This core carries the flux and the winding of an external-rotor motor, 10,000 a year. It is bonded onto a fixed 59 mm hub and takes 0.93 N m; around it turn 42 magnets, 11.5 mm long, whose faces come in to 40.8 mm from the axis, and at least 0.25 mm of nominal gap must remain.

It holds 36 coils, one every 10 degrees, wound in place from two 0.45 mm wires in hand. Each coil needs 8.3 mm along the radius and up to 1.5 mm on either side of its tooth, with a 0.6 mm lane between coils for the wire. A tooth carries 38 microwebers at its peak, alternating at 122 Hz, and the winding arbor finds the core's angle with a 1 mm pin at the bore.

Flux alternating at 122 Hz calls for thin sheets: 0.2 mm electrical steel, stamped and interlocked into a 10 mm stack. The magnets overhang it by 0.75 mm at each end.

The radius is shared out from the hub: a 1.5 mm ring, 8.5 mm of slot for the coil and two 0.1 mm coats of epoxy powder, and a 1 mm head. That ends at 40.5 mm and leaves a 0.3 mm gap, provided that the heads' outer faces stay bare: a 0.1 mm coat there would leave 0.2 mm, less than the 0.25 mm needed. The powder must be masked or wiped off these faces before it cures.

With 0.96 of the stack as steel, a 2.2 mm neck works at 38 / (2.2 x 10 x 0.96) = 1.8 T. At 35 mm radius the pitch is 6.1 mm; the coated neck and its coil take 5.4 mm, so a 0.7 mm lane is left. Heads 5.4 mm wide gather the flux, yet leave a mouth of about 1.35 mm, once coated, for the two wires. Their corners are rounded to 0.3 mm.

Two half-round notches for the arbor's pin lie opposite each other behind teeth, where the neck backs the thin ring.

The model, in CadQuery:

```python
"""Stator core."""

import math

import cadquery as cq

TEETH = 36
CORE_D, CORE_H, CORE_BORE = 81, 10, 59  # bore: as stamped, a slip fit that is bonded onto the joint's hub (shoulder 61.5 at most)
ROOT_D, HEAD_W, HEAD_T, HEAD_R, NOTCH_D = 62, 5.4, 1, 0.3, 1
NECK_W = 2.2

head_x = CORE_D / 2 - HEAD_T  # underside of the tooth head
tip_x = math.sqrt((CORE_D / 2) ** 2 - (HEAD_W / 2) ** 2)  # where the head's sides meet the outer circle

tooth = (
    cq.Workplane("XY", origin=(0, 0, -CORE_H / 2))
    .moveTo(CORE_BORE / 2, -NECK_W / 2)
    .lineTo(head_x, -NECK_W / 2)
    .lineTo(head_x, -HEAD_W / 2)
    .lineTo(tip_x, -HEAD_W / 2)
    .threePointArc((CORE_D / 2, 0), (tip_x, HEAD_W / 2))
    .lineTo(head_x, HEAD_W / 2)
    .lineTo(head_x, NECK_W / 2)
    .lineTo(CORE_BORE / 2, NECK_W / 2)
    .close()
    .extrude(CORE_H)
    .edges("|Z")
    .fillet(HEAD_R)
)

core = cq.Workplane("XY", origin=(0, 0, -CORE_H / 2)).circle(ROOT_D / 2).extrude(CORE_H)
for i in range(TEETH):
    core = core.union(tooth.rotate((0, 0, 0), (0, 0, 1), i * 360 / TEETH))

bore = cq.Workplane("XY", origin=(0, 0, -CORE_H / 2)).circle(CORE_BORE / 2).extrude(CORE_H)
notches = (  # index notches for the winding arbor
    cq.Workplane("XY", origin=(0, 0, -CORE_H / 2))
    .pushPoints([(CORE_BORE / 2, 0), (-CORE_BORE / 2, 0)])
    .circle(NOTCH_D / 2)
    .extrude(CORE_H)
)

result = core.cut(bore).cut(notches)
```
